- This short member closes one end of a gantry's bottom frame and carries a column of two posts.
- Datum: its near end. It fits between corner pieces 456 mm apart, each with an M8 screw on the rail's axis reaching 16.5 mm into it.
- The posts, 30 mm square, stand on top at 238 and 378 mm.
- A 30 mm square cross rail meets the inner face at 238 mm. An M8 screw from outside must pass through to the thread in its end.
- A plate lies on the outer face, held by M6 screws at mid-height, at 203, 308, 378 and 438 mm.
- Supports: at -15, 238 and 471 mm.
- Load: 700 N down on the post at 378 mm.
- Needed: 100 a year, for dry indoor use.

The rail joins 30 mm members on every side and takes a row of M6 screws, so I use slotted 30 x 30 profile in 6063-T6. The slot accepts the plate's screws without four more machined threads. The length is sawn to 456 mm and anodised.

Both ends are tapped M8 in the core, 24 mm deep. One 8.5 mm hole crosses the rail at 238 mm for the screw into the cross rail. It needs no counterbore, because the screw's head bears on the outer plate.

The loaded post stands 140 mm from one support and 93 mm from the next. That gives 700 × 140 × 93 / 233 = 39 N m. With a section modulus of about 2,080 mm³ the stress is 19 MPa, so the standard profile is ample.

CAD program (CadQuery, mm):

```python
"""Side rail."""

import cadquery as cq

P, PROFILE_R, CORE, END_THREAD = 30, 2, 6.8, 24
SLOT_8 = (8.2, 2.1, 16.5, 4.6, 9)  # opening, lip, width, depth of the straight side, depth
VOID, VOID_AT, CROSS_D = 3.4, 11.6, 8.5
FRAME_Y = 258
COLUMN_Y, COLUMN_PITCH = 80, 140
FRONT_Y = COLUMN_Y - COLUMN_PITCH / 2
SIDE_L = 2 * (FRAME_Y - P)


def slot_outline(slot, face):
    """A T-slot in a face that lies so far along +y."""
    opening, lip, width, side, deep = slot
    half = [(opening / 2, face), (opening / 2, face - lip), (width / 2, face - lip), (width / 2, face - side), (width / 2 - deep + side, face - deep)]
    return half[::-1] + [(-x, y) for x, y in half]


def profile(length, cross):
    """A length of 30 x 30 along z, with both ends tapped M8. cross: where a hole passes through it along x."""
    bar = cq.Workplane("XY").rect(P, P).extrude(length).edges("|Z").fillet(PROFILE_R)

    slot = cq.Workplane("XY").polyline(slot_outline(SLOT_8, P / 2)).close().extrude(length)
    for i in range(4):
        bar = bar.cut(slot.rotate((0, 0, 0), (0, 0, 1), 90 * i))

    voids = cq.Workplane("XY").rarray(2 * VOID_AT, 2 * VOID_AT, 2, 2).rect(VOID, VOID).extrude(length)
    core = cq.Workplane("XY").circle(CORE / 2).extrude(length)
    bar = bar.cut(voids).cut(core)

    for end in ("<Z", ">Z"):
        bar = bar.faces(end).workplane(origin=(0, 0, 0)).hole(8, END_THREAD)

    cross_hole = cq.Workplane("YZ", origin=(-P / 2, 0, cross)).circle(CROSS_D / 2).extrude(P)
    return bar.cut(cross_hole)


result = profile(SIDE_L, SIDE_L / 2 + FRONT_Y)
```
